We need the face of a small walking robot's electronics box. It stands upright on the deck and carries two light modules stuck to its inner side. Heights are from the deck, sideways positions from the middle.

The deck is 5 mm thick and has two slots, 16.4 x 4.4 mm, at 76 mm centres. A lid 105 mm wide rests on the wall's top edge at 65 mm.

The range sensor (4 g) looks out through two cans, 10 mm across, at 18.5 mm centres and 36 mm high. They reach 3 mm forward of the wall's inner face. Its tape pad, 6.5 mm wide, sticks between them. The camera (10 g) has a 7 mm lens barrel, 3 mm long, in the middle at 16 mm.

The robot is short of mass allowance, so every gram counts. It works in dry rooms. Quantity: 25 a year.

With 14 g to carry and mass short, I use 4 mm paper-faced polystyrene foam board. It is stiff enough for a wall 65 mm high and weighs far less than solid plastic sheet. It is cut with a sharp knife along a steel rule, and its three holes with sharpened tube punches. It must not go on the laser: polystyrene foam melts back from the beam and easily catches fire.

The wall is 105 mm wide, to match the lid. Two tabs, 16 mm wide and 4 mm deep, drop into the deck's slots with 0.4 mm of play in width. They end 1 mm short of the deck's underside, so nothing sticks out below.

The sensor's eyes are 11 mm holes, which leave 0.5 mm all round the cans. The cans end only 1 mm behind the front face, so the wall hardly shades the sound. Between the eyes 7.5 mm of board remains, enough for the 6.5 mm tape pad. The camera looks through an 8 mm hole, with its barrel 1 mm behind the front face.

The model, in build123d:

```python
"""Front wall, lying on its inner face: Y is the height above the deck, and Z points forward."""

from build123d import *

BOX_W = 105
WALL_H = 65
BOARD_T = 4
TAB_W = 16
TAB_H = 4
TAB_PITCH = 76
EYE_D, EYE_PITCH, EYE_Z, MOUTH_D, MOUTH_Z = 11, 18.5, 36, 8, 16


def wall_section():
    with BuildSketch() as section:
        Rectangle(BOX_W, WALL_H, align=(Align.CENTER, Align.MIN))
        with GridLocations(TAB_PITCH, 0, 2, 1):
            Rectangle(TAB_W, TAB_H, align=(Align.CENTER, Align.MAX))
    return section.sketch


with BuildPart() as wall:
    extrude(wall_section(), BOARD_T)
    with Locations((0, EYE_Z)), GridLocations(EYE_PITCH, 0, 2, 1):
        Hole(EYE_D / 2)
    with Locations((0, MOUTH_Z)):
        Hole(MOUTH_D / 2)

result = wall.part
```
